A laboratory machine's keypad has nine keys under one clear, unbroken overlay. Each needs a piece that carries the finger's push from the overlay to a switch on the board behind.

Heights are from the rear face of the front plate, positive toward the user.

- Plate and film: together 2 mm thick, with an oval opening of 23.8 × 14.8 mm.
- Overlay: embossed over each key, with a flat underside of 23 × 14 mm at height 2.5.
- Switch: button 3.5 mm across, its end at height 0.5; housing up to −3. It moves 0.25 mm at 1.6 N.
- The piece must stay on the button, and must not fall out through the plate if the overlay is removed.
- The nearest neighbouring key is 24 mm away across the short side.
- Two colours: eight keys alike and a red one for STOP.
- 1,800 a year, 200 of them red.

At 1,800 small pieces a year in two colours, one injection mould serves, run with two batches of ABS.

The piece is an oval plunger of 23 × 14 mm, which leaves 0.4 mm all round in the plate's opening. Its top reaches height 2.5 and just meets the embossed overlay, so the 0.25 mm of travel is not lost in play. The top edge is rounded by 0.4 mm, to spare the overlay.

Behind the plate a brim of 25.5 × 16.5 mm, 1.5 mm thick, overlaps the opening and keeps the key in. It stands 0.4 mm clear of the plate and 1.1 mm above the switch's housing, more than the travel.

A blind hole of 3.6 mm slides over the 3.5 mm button and bottoms on its end at height 0.5. A press fit would be too tight: with a hole of 3.42 mm, 0.08 mm of interference in solid ABS grips with about 20 MPa over 26 mm², so at a friction of 0.2 the key would go on with some 100 N, and a small tactile switch commonly bears about 30 N. The loose key still stays on, because the brim lets it rise by only 0.4 mm and the button stands 2.4 mm deep in it. Until the plate is on, nothing else holds the keys, so they are set on their buttons with the board lying flat, and the plate is lowered over them. All flanks have 2° of draft toward the user, so the key leaves a plain two-part mould.

The model, in build123d:

```python
"""Key cap."""

from math import atan2, cos, degrees, radians, sin
from build123d import *

KEYPAD_T = 1.5
FILM_T = 0.5
KEY_RISE = 0.5
KEY_SIZE = (23, 14)
KEY_BRIM = 1.25
KEY_BRIM_T = 1.5
KEY_PLAY = 0.4
KEY_BASE = -KEY_BRIM_T - KEY_PLAY
KEY_BUTTON_D = 3.5
KEY_BUTTON_H = 7
PANEL_BOARD_DROP = 8
BOARD_FACE = KEYPAD_T - PANEL_BOARD_DROP
CUT = Mode.SUBTRACT


def disc(d, at=(0, 0)):
    return Face(Wire.make_circle(d / 2, Plane(origin=(*at, 0))))


def oval(size, at=(0, 0)):
    """Four tangent arcs."""
    a, b = size[0] / 2, size[1] / 2
    small = 0.7 * b
    large = ((a - small) ** 2 + b * b - small * small) / (2 * (b - small))
    x, y = polar(small, degrees(atan2(large - b, a - small)), (a - small, 0))
    arcs = [((x, -y), (a, 0), (x, y)), ((x, y), (0, b), (-x, y)), ((-x, y), (-a, 0), (-x, -y)), ((-x, -y), (0, -b), (x, -y))]
    return Face(Wire([Edge.make_three_point_arc(*shifted(arc, at)) for arc in arcs]))


def polar(r, angle, about=(0, 0)):
    return about[0] + r * cos(radians(angle)), about[1] + r * sin(radians(angle))


def pad(sketches, axis, start, end, mode=Mode.ADD):
    """Extrudes sketches, drawn in the other two coordinates, from start to end along the axis."""
    plane = {"X": Plane.YZ.offset(start), "Y": Plane.XZ.offset(-start), "Z": Plane.XY.offset(start)}[axis]
    faces = [plane * face for face in (sketches if isinstance(sketches, list) else [sketches])]
    extrude(faces, end - start, dir={"X": Axis.X, "Y": Axis.Y, "Z": Axis.Z}[axis].direction, mode=mode)


def holes(d, places, axis, start, end):
    pad([disc(d, at) for at in places], axis, start, end, CUT)


def shifted(places, by):
    return [(x + by[0], y + by[1]) for x, y in places]


with BuildPart() as key:
    extrude(Plane.XY.offset(KEY_BASE) * oval([s + 2 * KEY_BRIM for s in KEY_SIZE]), KEY_BRIM_T, taper=2)
    extrude(Plane.XY.offset(-KEY_PLAY) * oval(KEY_SIZE), KEY_PLAY + KEYPAD_T + FILM_T + KEY_RISE, taper=2)
    fillet(key.faces().sort_by(Axis.Z)[-1].edges(), 0.4)
    holes(KEY_BUTTON_D + 0.1, [(0, 0)], "Z", KEY_BASE, BOARD_FACE + KEY_BUTTON_H)  # slides over the switch's button; the brim keeps it captive

result = key.part
```
